This part closes the rear of a tool holder's head and carries the rear spindle bearing. Zero: the head's rear face on the spindle axis, plus into the head.

- Head: 63 mm bore; M5 threads at (±28, ±28); head ends 37 mm from the axis on one side.
- Taper bearing cup, 40 mm outside, 11 wide; its back stands at -4.5 and pushes towards plus.
- Turning parts: 30 mm spacer from -4.25 to -1.25; gear hub 46 mm from -1.25; gear rim 54 mm from 7.25.
- Rear cover at -21: 39.94 mm spigot 5 long, 40 x 1.5 O-ring, three M4 screws on 26.5 mm radius at 90, 210 and 330 degrees.
- Coolant, 20 bar: from 37 mm radius in the head to 27 mm in the cover, both at -60 degrees.

Radial load 2.5 kN. It must come off with the bearing pressed in. 300 a year.

The carrier must put the bearing on the head's axis, so outer spigot and bearing seat are the features that count. It is turned from 42CrMo4, milled square, drilled, then both are ground and the part is blackened.

The spigot is 62.98 mm with an O-ring groove. It ends at 6.5, 0.75 mm short of the gear's rim, and is bored to 48 mm to clear the hub. The 39.98 mm seat holds the cup against a shoulder at -4.5 with a 33 mm hole for the spacer. Bearing thrust therefore presses the carrier onto the head, not against its screws. The same seat centres the cover, and a recess at its mouth takes the O-ring.

The flange is 21 mm thick and 74 mm square, flush with the head's end, with corners turned to 94 mm. One slanted 3.5 mm drilling links the coolant ports and passes outside the bearing. Two M5 jack threads push on the head's face to draw the carrier off.

The model, in FreeCAD:

```python
"""Bearing carrier."""

import FreeCAD as App
import Part
from FreeCAD import Vector
from math import cos, radians, sin

BREAK = 0.5  # chamfer of outer edges
TIGHT = 0.02  # press fit of the bearing cup
SLIP = 0.02  # g6 spigots
CORNERS = [(-1, -1), (1, -1), (1, 1), (-1, 1)]
BACK = -73
END = -107
SPINDLE_Y = -70
GASKET_GROOVE_W = 2
GLAND_DEPTH = 1.15
PORT_GLAND_D = 7.2
SPUR_MODULE = 1.5
INPUT_TEETH = 27
LAY_TEETH = 30
LAY_Z = -SPUR_MODULE * (INPUT_TEETH + LAY_TEETH) / 2
WHEEL_RIM_BACK = 23
WHEEL_BACK = 31.5
WHEEL_HUB_D = 46
REAR_BEARING = (17, 40, 13.25, 12, 11, 5.4, 14, 13)  # 30203
REAR_SEAT_D = REAR_BEARING[1] - TIGHT
REAR_CUP_Z = -77.5
WHEEL_BACK_Z = LAY_Z - WHEEL_BACK
CARRIER_W, CARRIER_CORNERS_D, CARRIER_T, CARRIER_SCREW_SUNK = 2 * (SPINDLE_Y - END), 94, 21, 5.5
CARRIER_SCREWS = [(x * 28, y * 28) for x, y in CORNERS]
JACK_HOLES, JACK_THREAD_L = [(side * 31, side * 17) for side in (-1, 1)], 10  # M5, to draw the carrier off with the rear cone
REAR_BORE_D = 63
CARRIER_RING_D = 59
COVER_SCREWS = [(26.5 * cos(radians(a)), 26.5 * sin(radians(a))) for a in (90, 210, 330)]
SLANT_DUCT_D = 3.5
RISER_ANGLE, RISER_R, COVER_DUCT_R = -60, 37, 27
RISER_WAY = Vector(cos(radians(RISER_ANGLE)), sin(radians(RISER_ANGLE)), 0)
SLANT_DUCT = RISER_WAY * RISER_R - Vector(0, 0, GLAND_DEPTH), RISER_WAY * COVER_DUCT_R - Vector(0, 0, CARRIER_T)


def land(d, start, end, first=0, last=0):
    """A cylinder in an outline, with the chamfers at its start and its end."""
    return [(d, start, first), (d, end, last)]


def chamfered(outline):
    """The points of an outline with its chamfers worked in."""
    points = []
    for i, (d, z, size) in enumerate(outline):
        corner = Vector(d / 2, 0, z)
        if size:
            neighbours = outline[i - 1], outline[(i + 1) % len(outline)]
            points += [corner + (Vector(n[0] / 2, 0, n[1]) - corner).normalize() * size for n in neighbours]
        else:
            points.append(corner)
    return points


def turned(outside, inside):
    """A piece revolved about z. Both outlines run the same way."""
    points = chamfered([*outside, *reversed(inside)])
    profile = Part.Face(Part.makePolygon(points + points[:1]))
    return profile.revolve(Vector(0, 0, 0), Vector(0, 0, 1), 360)


def groove(d1, d2, start, width):
    """The ring to cut out of a piece."""
    return turned(land(d1, start, start + width), land(d2, start, start + width))


def counterbored(x, y, d, bore_d, bore_depth):
    """The cutters of a through hole with a counterbore in the back face."""
    mouth = Vector(x, y, -CARRIER_T)
    return [Part.makeCylinder(d / 2, 2 * CARRIER_T, mouth), Part.makeCylinder(bore_d / 2, bore_depth, mouth)]


def tapped(x, y, d, core, thread_depth, drill_depth, mouth):
    """The cutters of a tapped hole in the back face."""
    start = Vector(x, y, -CARRIER_T)
    return [
        Part.makeCone(mouth / 2, d / 2, (mouth - d) / 2, start),
        Part.makeCylinder(d / 2, thread_depth, start),
        Part.makeCylinder(core / 2, drill_depth, start),
    ]


COVER_TAP = (4, 3.3, 9, 11.5, 4.4)
M5_TAP = (5, 4.2, 7.5, 9.5, 5.4)
M5_CLEAR = (5.5, 10)
CARRIER_TOP, CARRIER_FLOOR, CARRIER_CUP = LAY_Z - WHEEL_RIM_BACK - BACK - 0.75, WHEEL_BACK_Z - BACK - 0.75, REAR_CUP_Z - BACK
CARRIER_OUTSIDE = [*land(CARRIER_CORNERS_D, -CARRIER_T, 0, BREAK, 0.3), *land(REAR_BORE_D - SLIP, 0, CARRIER_TOP, 0, BREAK)]
CARRIER_INSIDE = [*land(REAR_BEARING[1] + 2 * GASKET_GROOVE_W, -CARRIER_T, GLAND_DEPTH - CARRIER_T), *land(REAR_SEAT_D, GLAND_DEPTH - CARRIER_T, CARRIER_CUP, 0.2),
                  *land(33, CARRIER_CUP, CARRIER_FLOOR), *land(WHEEL_HUB_D + 2, CARRIER_FLOOR, CARRIER_TOP)]
CARRIER_GROOVE = (REAR_BORE_D, CARRIER_RING_D, 2, 3.2)

carrier = turned(CARRIER_OUTSIDE, CARRIER_INSIDE)
carrier = carrier.cut(groove(*CARRIER_GROOVE))

square = Part.makeBox(CARRIER_W, CARRIER_W, 2 * CARRIER_T, Vector(-CARRIER_W / 2, -CARRIER_W / 2, -CARRIER_T))
square = square.makeChamfer(BREAK, [e for e in square.Edges if abs(e.CenterOfMass.z + CARRIER_T) < 1e-6])
carrier = carrier.common(square)

holes = []
for x, y in CARRIER_SCREWS:
    holes += counterbored(x, y, M5_CLEAR[0], M5_CLEAR[1], CARRIER_SCREW_SUNK)
for x, y in JACK_HOLES:
    holes += counterbored(x, y, M5_TAP[0], M5_CLEAR[0], CARRIER_T - JACK_THREAD_L)
for x, y in COVER_SCREWS:
    holes += tapped(x, y, *COVER_TAP)
holes.append(Part.makeCylinder(PORT_GLAND_D / 2, GLAND_DEPTH, SLANT_DUCT[0]))
slant = SLANT_DUCT[0] - SLANT_DUCT[1]
holes.append(Part.makeCylinder(SLANT_DUCT_D / 2, 3 * slant.Length, SLANT_DUCT[1] - slant, slant))
for hole in holes:
    carrier = carrier.cut(hole)

result = carrier.removeSplitter()
Part.show(result)
```
